- Holds the left side of a small video camera in its cage, keeps vibration from it and lets it tilt.
- Datum: the camera's pivot, on its side face; distances aft, up and outward.
- Camera: 16 g, with a 3 mm socket at the pivot and two M2 threads 8 mm above and below it. Screw heads are 3.8 mm wide; the screws are 6 mm long and reach 3 mm deep at most.
- Tilt: from 5° down to 45° up, set by hand and clamped by the screws.
- Cage plate: inner face 2.7 mm outward, 1.8 mm thick, with two windows of 1.1 mm corner radius.
- Upper window corners (aft, up): (−7, 1), (9, 3), (9.5, 8), (4, 10.8), (−4, 10.8), (−7, 9).
- Lower window corners: (−7.9, −3), (−7.9, −8), (−5, −11), (1.8, −11), (5.5, −2).
- Acceleration up to 5.5 g, and propeller vibration.
- No rattle allowed. 400 a year.

Damping without rattle asks for a soft part that is always squeezed. It is moulded in TPU of 90 Shore A, firm enough to hold a tilt setting. The shape is flat and the material gives, so a simple tool releases it.

The plate is 2.85 mm thick for a 2.7 mm gap, so the cage compresses it by 0.15 mm. Two pads fill the cage's windows. They are 0.2 mm too large all round and have chamfered edges to start them. They reach 1.2 mm into the 1.8 mm plate.

A 2.8 mm pin, 1.5 mm long, enters the camera's socket and carries the pivot. The two screws pass through arc slots 2.3 mm wide at 8 mm radius, whose ends stop the tilt at −5° and +45°. The heads bear on the pads, 3.9 mm from the camera, so the 6 mm screws enter it by 2.1 mm and clamp the soft plate directly against its face.

The model, in build123d:

```python
"""Left camera mount."""

from functools import cache
from math import cos, radians, sin
from build123d import *

LEAD_IN = 0.3
CORNER_R = 1.1
CAMERA_RANGE = (-5, 45)
CAMERA_W, CAMERA_SCREW_R = 20, 8  # the camera's standard faces: two M2 a side, 16 apart
CHEEK_X = 14.5
CHEEK_T = 1.8
CHEEK_WINDOWS = [[(-7, 1), (9, 3), (9.5, 8), (4, 10.8), (-4, 10.8), (-7, 9)], [(-7.9, -3), (-7.9, -8), (-5, -11), (1.8, -11), (5.5, -2)]]
MOUNT = [(-8.5, -9), (-5, -11.5), (4, -11.5), (14, -4.5), (14, 7), (9, 11.5), (-8.5, 11)]
MOUNT_PAD, PIVOT_D, PIVOT_L = 1.2, 3, 1.5  # the pivot pin, and its socket in the camera
MOUNT_GRIP, MOUNT_SQUEEZE = 0.2, 0.15  # the soft mounts are so much too large all round their pads, and too thick between camera and cheek
SIDE = Plane.YZ  # sketches drawn aft and up, extruded across
CUT = Mode.SUBTRACT


def outline(points, radius=0):
    """A polygon with round corners; a third number is that corner's own radius."""
    with BuildSketch() as shape:
        area = sum(a[0] * b[1] - a[1] * b[0] for a, b in zip(points, points[1:] + points[:1]))
        Polygon(*[p[:2] for p in (points if area > 0 else points[::-1])], align=None)
        for x, y, *own in points:
            if r := own[0] if own else radius:
                fillet(shape.vertices().sort_by_distance((x, y, 0))[0], r)
    return shape.sketch


def grown(shape, amount, kind=Kind.INTERSECTION):
    with BuildSketch() as result:
        add(shape)
        offset(amount=amount, kind=kind)
    return result.sketch


def stroke(points, width, curved=False):
    """A round-ended band along a polyline, or along the arc through three points."""
    with BuildSketch() as band:
        if curved:
            SlotArc(Edge.make_three_point_arc(*points), width)
        else:
            for a, b in zip(points, points[1:]):
                SlotCenterPoint((Vector(a) + Vector(b)) / 2, b, width)
    return band.sketch


def polar(radius, angle):
    return radius * cos(radians(angle)), radius * sin(radians(angle))


def prism(shape, start, end, plane=Plane.XY, mode=Mode.ADD):
    """Extrudes a sketch between two heights over a plane."""
    return extrude(plane.offset(start) * shape, amount=end - start, dir=plane.z_dir, mode=mode)


def rod(d, start, end, at=((0, 0),), plane=Plane.XY, mode=Mode.ADD):
    with BuildSketch() as discs:
        with Locations(*at):
            Circle(d / 2)
    return prism(discs.sketch, start, end, plane, mode)


BAR_HALF = CHEEK_X - CHEEK_T
MOUNT_T = BAR_HALF - CAMERA_W / 2 + MOUNT_SQUEEZE


@cache
def make_left_camera_mount():
    """A damper plate, its two pads pressed into the cheek's windows; the camera turns on its pin, and the screws clamp it in two arc slots. x = 0 lies on the camera."""
    t = BAR_HALF - CAMERA_W / 2
    with BuildPart() as mount:
        prism(outline(MOUNT, 1), 0, MOUNT_T, SIDE)
        for points in CHEEK_WINDOWS:
            prism(grown(outline(points, CORNER_R), MOUNT_GRIP), MOUNT_T, t + MOUNT_PAD, SIDE)
        chamfer(mount.edges().group_by(Axis.X)[-1], MOUNT_GRIP + LEAD_IN)
        rod(PIVOT_D - 0.2, -PIVOT_L, 0, plane=SIDE)
        chamfer(mount.edges().group_by(Axis.X)[0], 0.3)
        for up in (90, -90):
            arc = [polar(CAMERA_SCREW_R, up - tilt) for tilt in (CAMERA_RANGE[0] + 1, sum(CAMERA_RANGE) / 2, CAMERA_RANGE[1] - 1)]
            prism(stroke(arc, 2.3, curved=True), 0, t + MOUNT_PAD, SIDE, CUT)
    return mount.part


result = make_left_camera_mount()
```
